- Steering bar for a walk-behind sprayer, held in the middle and gripped at both ends.
- Two upright steel plates, with outer faces 44.5 mm apart, hold it in half-round seats, 22.3 mm in diameter and open to the rear. Datum: the axis of those seats.
- Grips and controls are made for a bar of 22.2 mm (7/8 inch). Each side needs 175 mm of straight bar, for a 118 mm grip and the controls ahead of it.
- The hands should be 480 to 540 mm apart, and the bar's ends 250 to 290 mm behind the datum.
- An operator may lean on either grip with 400 N.
- Used outdoors every day; 25 a year.

The controls fix the outside at 22.2 mm, so only wall and steel are free. I make a U from one length of tube, with the hands 510 mm apart and 270 mm of reach.

The worst section is just outside a plate. With 400 N at the very end of a grip, bending is 400 x 233 = 93 N m and twist is 400 x 270 = 108 N m. A 2 mm wall gives 158 MPa and 92 MPa, or 224 MPa combined. Ordinary S235 would have almost nothing in hand, so the tube is S355.

Both corners are rotary-draw bends with a 55 mm centre-line radius, about 2.5 times the diameter. That leaves 215 mm of straight bar on each side, more than the 175 mm needed. The middle stays straight and is laid into both seats for welding. The bar has no holes, because the grips push on and the controls clamp on.

The model, in CadQuery:

```python
"""Handlebar."""

import cadquery as cq

HANDLE_D, HANDLE_WALL = 22.2, 2  # 7/8 inch, the standard of grips and controls
HANDLE_HALF = 255
HANDLE_REACH = 270
HANDLE_R = 55


def make_handlebar():
    path = (
        cq.Workplane("XY")
        .moveTo(HANDLE_REACH, -HANDLE_HALF)
        .lineTo(HANDLE_R, -HANDLE_HALF)
        .tangentArcPoint((0, -HANDLE_HALF + HANDLE_R), relative=False)
        .lineTo(0, HANDLE_HALF - HANDLE_R)
        .tangentArcPoint((HANDLE_R, HANDLE_HALF), relative=False)
        .lineTo(HANDLE_REACH, HANDLE_HALF)
    )
    return (
        cq.Workplane("YZ", origin=(HANDLE_REACH, -HANDLE_HALF, 0))
        .circle(HANDLE_D / 2)
        .circle(HANDLE_D / 2 - HANDLE_WALL)
        .sweep(path)
    )


result = make_handlebar()
```
